In a robot's spring balancer, a rod pulls a plate down and squeezes a coil spring against a steel floor. Two things are missing: something to keep the long spring straight, and something for the rod's stop ring to land on. One part shall do both.

Heights are from the floor:

- A round steel boss, 60 mm across, rises 24 mm from the floor.
- The spring stands round it. It is 92 mm inside and 530 mm long when free, with 12 mm wire.
- The rod, 30 mm thick, slides through the centre.
- The stop ring is elastic, 70 mm outside, and moves with the rod. It must touch down at 175 mm.
- A runaway arm lands on it with about 21 kN.
- The spring rubs in every cycle; steel must not scrape steel.

800 a year.

A thick tube of cast nylon, PA6, fits inside the spring. The wire can rub on it without noise or wear to the spring, and it is strong enough for the stop.

The outside is 88 mm, 2 mm clear of the coils all round. The free spring is five times as long as its mean diameter, so it could bow sideways; the guide supports its lower part. The length is 175 mm, since the stop ring must land there.

The bore is 40 mm, which keeps 5 mm off the rod. At the bottom it opens to 59.8 mm for 25 mm and presses over the boss. That is 1 mm deeper than the boss, so the tube stands on the floor.

The smallest bearing face is that bottom ring, inside its 3 mm chamfers: about 1,880 mm², or 11 MPa at 21 kN. It is turned from tube, with little to remove.

The part in build123d (millimetres):

```python
"""Spring guide."""

import math
from collections import namedtuple
from build123d import *

ARM_LENGTH = 1100
WIDE_PLAY = 0.2
LEAD_IN = 1  # the chamfer at the mouth of a milled seat or spigot
Metric = namedtuple("Metric", "pitch clear head key sink")
METRIC = {4: Metric(0.7, 4.5, 7, 3, 8), 6: Metric(1, 6.6, 10, 5, 11), 8: Metric(1.25, 9, 13, 6, 15), 10: Metric(1.5, 11, 16, 8, 18),
          12: Metric(1.75, 13.5, 18, 10, 20), 16: Metric(2, 17.5, 24, 14, 26), 20: Metric(2.5, 22, 30, 17, 33)}
TAP_DRILL = {4: 3.3, 6: 5, 8: 6.8, 10: 8.5, 12: 10.2, 16: 14, 20: 17.5}
EAR_RISE = 270
SNAP_RING = (43.6, 48.2, 1.5)
SNAP_GROOVE = 1.6
CAN_BORE = 174
CAN_BOTTOM = 715
GUIDE_THICK = 20
GUIDE_LONG = 50
EYE_NECK, ROD_LONG, SPRING_PLATE = 90, 529, 32
SPRING_STEP = 6
OUTER_PILOT = 126
INNER_PILOT = 88
GUIDE_BAND, STOP_RING, STOP_LEAN = (169, 174, 9.5), (29, 70, 80), 73  # the ring stops the arm at this lean, either way
X, Y, Z = Vector(1, 0, 0), Vector(0, 1, 0), Vector(0, 0, 1)


def polar(radius, angle):
    return radius * math.cos(math.radians(angle)), radius * math.sin(math.radians(angle))


def outline(corners):
    """A face with straight sides through corners (u, v) or (u, v, radius)."""
    ends, edges = [], []
    for before, here, after in zip(corners[-1:] + corners[:-1], corners, corners[1:] + corners[:1]):
        tip, radius = Vector(*here[:2]), here[2] if len(here) > 2 else 0
        a, b = (Vector(*before[:2]) - tip).normalized(), (Vector(*after[:2]) - tip).normalized()
        half = math.radians(a.get_angle(b)) / 2
        ends.append((tip + a * radius / math.tan(half), tip + b * radius / math.tan(half)))
        edges.append([Edge.make_three_point_arc(ends[-1][0], tip + (a + b).normalized() * radius * (1 / math.sin(half) - 1), ends[-1][1])] if radius else [])
    return Face(Wire([edge for arc, a, b in zip(edges, ends, ends[1:] + ends[:1]) for edge in (*arc, Edge.make_line(a[1], b[0]))]))


def oblong(u0, u1, v0, v1, radius=0):
    return [(u0, v0, radius), (u1, v0, radius), (u1, v1, radius), (u0, v1, radius)]


def inset(corners, by):
    """Anticlockwise corners, moved inward."""
    moved = []
    for before, here, after in zip(corners[-1:] + corners[:-1], corners, corners[1:] + corners[:1]):
        tip = Vector(*here[:2])
        a, b = Z.cross(tip - Vector(*before[:2])).normalized(), Z.cross(Vector(*after[:2]) - tip).normalized()
        tip += (a + b) * by / (1 + a.dot(b))
        moved.append((tip.X, tip.Y, max(here[2] - math.copysign(by, a.cross(b).Z), 8)))
    return moved


def prism(corners, low, high, plane=Plane.XY):
    with BuildPart() as body:
        extrude(plane.offset(low) * outline(corners), high - low, dir=plane.z_dir)
    return body.part


def spun(corners, at=(0, 0, 0), axis=Z):
    """A body of revolution from corners (radius, height) or (radius, height, rounding)."""
    with BuildPart() as body:
        out = Z if abs(axis.X) > 0.99 else across(axis)
        revolve(Plane(at, out, out.cross(axis)) * outline(corners), Axis(at, axis))
    return body.part


def rod(at, axis, d, long):
    return Solid.make_cylinder(d / 2, long, Plane(at, z_dir=axis))


Flat = namedtuple("Flat", "at up long wide high corner", defaults=(8, 10))  # an open oblong face, long across the first of x, y that lies in it
Seat = namedtuple("Seat", "at up d high cored fit mouth", defaults=(0, True, 0))  # a round pocket; cored: the hole that the blank has in its floor; mouth: the height of its lead-in
Spigot = namedtuple("Spigot", "at up d outer high mouth")  # a round register and the face about it
Gland = namedtuple("Gland", "at up d wide deep")  # a round groove in a face, outside the diameter
Holes = namedtuple("Holes", "places up d deep kind", defaults=("drill",))  # drill (through), blind, sink (flat floor), ream, tap, tap through
Undercut = namedtuple("Undercut", "places up d wide bore")  # cut through a bore with a disc cutter: a circlip's groove, or a spot face on the far side
Keyway = namedtuple("Keyway", "at up along wide long deep")
Groove = namedtuple("Groove", "at up corners wide deep")  # a closed groove in a top face, inside the corners


def across(up):
    """The direction in a face that counts as its length."""
    return Y if abs(up.X) > 0.99 else (X - up * up.X).normalized()


def drilled_depth(holes):
    """How deep the full diameter of the drill goes before a tap or reamer."""
    return holes.deep + {"tap": 2 * METRIC[holes.d].pitch if holes.d in METRIC else 0, "ream": 2}.get(holes.kind, 0)


def cutters(cuts):
    """The solids that the features take away."""
    for cut in cuts:
        if getattr(cut, "mouth", 0):
            r, out = cut.d / 2, 1 if isinstance(cut, Seat) else -1
            yield spun([(r - out, cut.mouth - LEAD_IN - 1), (r + out * (LEAD_IN + 2.5), cut.mouth + 2.5), (r - out, cut.mouth + 2.5)], cut.at, cut.up)
        if isinstance(cut, Holes):
            r, over = cut.d / 2, 6 if cut.kind in ("sink", "drill") else 0.5
            shape = [(0, over), (r, over), (r, -cut.deep), (0, -cut.deep - 0.6 * r * (cut.kind == "blind"))]
            if cut.kind in ("tap", "ream"):
                core, deep = TAP_DRILL[cut.d] / 2 if cut.kind == "tap" else r - 0.15, drilled_depth(cut)
                shape[-1:] = [(core, -cut.deep), (core, -deep), (0, -deep - core * math.tan(math.radians(20)))]
            yield from (spun(shape, place, cut.up) for place in cut.places)
        elif isinstance(cut, Undercut):
            yield from (rod(place, -cut.up, cut.d, cut.wide) for place in cut.places)
        elif isinstance(cut, Flat):
            yield prism(oblong(-cut.long / 2, cut.long / 2, -cut.wide / 2, cut.wide / 2, cut.corner), 0, cut.high, Plane(cut.at, across(cut.up), cut.up))
        elif isinstance(cut, Spigot):
            yield spun(oblong(cut.d / 2, cut.outer / 2, 0, cut.high), cut.at, cut.up)
        elif isinstance(cut, Gland):
            yield spun(oblong(cut.d / 2, cut.d / 2 + cut.wide, -cut.deep, 1), cut.at, cut.up)
        elif isinstance(cut, Groove):
            outer, inner = (prism(inset(cut.corners, by), cut.at[2] - cut.deep, cut.at[2]) for by in (0, cut.wide))
            yield outer - inner
        elif isinstance(cut, Keyway):
            with BuildPart() as slot:
                with BuildSketch(Plane(cut.at, cut.along, cut.up)):
                    SlotOverall(cut.long, cut.wide)
                extrude(amount=-cut.deep)
            yield slot.part
        elif cut.high:
            yield rod(cut.at, cut.up, cut.d, cut.high)


Turned = namedtuple("Turned", "outside inside edge threads grooves bands", defaults=((), 0.8, (), (), ()))  # grooves: where those for snap rings begin; bands: outer grooves (diameter, from, to)
RELIEF = 5


def contour(steps, edge, way):
    """Points (radius, z) along steps, with a chamfer on each edge; way is 1 outside and -1 in a bore."""
    points, start = [], 0
    for k, (d, end) in enumerate(steps):
        r = d / 2
        first, last = (min(edge, max(way * (d - steps[j][0]) / 4, 0)) if 0 <= j < len(steps) else edge for j in (k - 1, k + 1))
        points += [(r - way * first, start), (r, start + first)] if first and d else [(r, start)]
        points += [(r, end - last), (r - way * last, end)] if last and d else [(r, end)]
        start = end
    return points


def relief(thread):
    """Diameter, start and end of the groove that a thread runs out into."""
    return thread.d - 1.44 * thread.pitch if thread.male else thread.d + 0.5, *sorted((thread.end, thread.end + math.copysign(RELIEF, thread.end - thread.mouth)))


PISTON = Turned([(INNER_PILOT, 8), (OUTER_PILOT, 8 + SPRING_STEP), (CAN_BORE - 2, SPRING_PLATE)], [(20.5, SPRING_PLATE)], 1, bands=[(GUIDE_BAND[0] - 0.4, 18, 27.7)])
SPRING_SEAT = CAN_BOTTOM - GUIDE_THICK


def balancer_span(lean):
    """From eye to eye."""
    return math.dist(polar(ARM_LENGTH, 90 - lean), (0, EAR_RISE))


def spring_length(lean):
    """Of a second spring, which stands round the guided one; its foot is SPRING_STEP below the guide's floor."""
    return SPRING_SEAT - balancer_span(lean) + EYE_NECK + ROD_LONG + PISTON.outside[1][1]


SLEEVE_LONG = round(spring_length(STOP_LEAN)) - SPRING_STEP - PISTON.outside[1][1] - STOP_RING[2]
SPRING_GUIDE = Turned([(INNER_PILOT, SLEEVE_LONG)], [(60 - WIDE_PLAY, GUIDE_LONG - GUIDE_THICK - SPRING_STEP + 1), (40, SLEEVE_LONG)], 3)
shape = SPRING_GUIDE
cuts = ()

with BuildPart() as piece:
    with BuildSketch(Plane.XZ):
        Polygon(*contour(shape.outside, shape.edge, 1), *contour(shape.inside or [(0, shape.outside[-1][1])], shape.edge, -1)[::-1], align=None)
    revolve(axis=Axis.Z)
    for thread in shape.threads:
        d, z0, z1 = relief(thread)
        add(spun(oblong(*sorted((d / 2, d / 2 + (4 if thread.male else -1.5))), z0, z1)), mode=Mode.SUBTRACT)
    for d, z0, z1 in shape.bands:
        add(spun(oblong(d / 2, d / 2 + 4, z0, z1)), mode=Mode.SUBTRACT)
    for z in shape.grooves:
        add(rod((0, 0, z), Z, SNAP_RING[1], SNAP_GROOVE), mode=Mode.SUBTRACT)
    if cuts:
        add(list(cutters(cuts)), mode=Mode.SUBTRACT)

result = piece.part
```
